On a laser cutter's moving head, an 8 mm beam arrives level from the left and a mirror at 45 degrees turns it straight down; 300 blocks a year must carry that mirror, and be light. Take the turning point as datum. The block stands on a plate 27 mm below, held by two M3 screws from underneath, 13.5 mm to the left and 13.5 mm to front and back, which enter it by 6 mm. The mirror's holder, 42 mm square, needs a flat face parallel to the mirror and 4.5 mm on the beam's side of it. Three adjusting screws press on that face 16 mm off centre both ways, in all corners but the lower rear one, and two M3 screws pull, one 16 mm to the front and 8 mm down the slope, one 8 mm to the back and 16 mm up it.

The mirror's angle depends on two faces, the foot and the slope. I draw the block as a prism so that one milling set-up cuts both in a single profile, and their 45 degrees do not depend on re-clamping.

It is 6061, 42 mm long to match the holder, with a foot 36 mm wide and a height of 40 mm. The sloping face is about 47 mm long, so all three adjusting screws land on solid metal.

Two 12 mm bores, one from the left and one from below, meet at the turning point and open into the slope. They leave 2 mm round the beam, while the rest of the block shields it.

The M3 threads are 8 mm deep in the foot, for screws that enter by 6 mm, and 7 mm deep in the slope.

The model, in CadQuery:

```python
"""Mirror block."""

import math
import cadquery as cq

ALU = 6
TUBE_W = 60
WAIST_Z = 780
BEAM_Z = 945
HOLDER = 42
HOLDER_LIP = 1.5
HOLDER_GAP = 3
PULLERS = [(16, 8), (-8, -16)]
RAIL_RISE = 13
SUPPORT_TOP = WAIST_Z + TUBE_W
END_PLATE_Z = SUPPORT_TOP + RAIL_RISE
GANTRY_SIDE = 40
GANTRY_Z = END_PLATE_Z + ALU
GANTRY_TOP = GANTRY_Z + GANTRY_SIDE
HEAD_PLATE_Z = GANTRY_TOP + RAIL_RISE
HEAD_TOP = HEAD_PLATE_Z + ALU
BEAM_BORE = 12
SLEEVE_SCREWS = 27
FRONT = (0, -1, 0)

SLEEVE_HOLES = [(-SLEEVE_SCREWS / 2, -SLEEVE_SCREWS / 2), (-SLEEVE_SCREWS / 2, SLEEVE_SCREWS / 2)]
HEAD_MIRROR = cq.Plane(origin=(0, 0, 0), xDir=FRONT, normal=(1, 0, 1))
BLOCK_FACE = HOLDER_LIP + HOLDER_GAP  # from that mirror to the slanted face of its block
BLOCK_LEFT, BLOCK_RIGHT, BLOCK_HIGH = -22, 14, 13

low, slant = HEAD_TOP - BEAM_Z, BLOCK_FACE * math.sqrt(2)
corners = [(BLOCK_LEFT, low), (BLOCK_RIGHT, low), (BLOCK_RIGHT, -slant - BLOCK_RIGHT), (-slant - BLOCK_HIGH, BLOCK_HIGH), (BLOCK_LEFT, BLOCK_HIGH)]
prism = cq.Workplane("XZ").polyline(corners).close().extrude(HOLDER / 2, both=True)

beam_in = cq.Workplane("YZ", origin=(BLOCK_LEFT, 0, 0)).circle(BEAM_BORE / 2).extrude(30)
beam_out = cq.Workplane("XY", origin=(0, 0, low)).circle(BEAM_BORE / 2).extrude(35)
sleeve_screws = cq.Workplane("XY", origin=(0, 0, low)).pushPoints(SLEEVE_HOLES).circle(3 / 2).extrude(8)
pullers = cq.Workplane(HEAD_MIRROR).workplane(offset=-BLOCK_FACE).pushPoints(PULLERS).circle(3 / 2).extrude(-7)

result = prism.cut(beam_in).cut(beam_out).cut(sleeve_screws).cut(pullers)
```
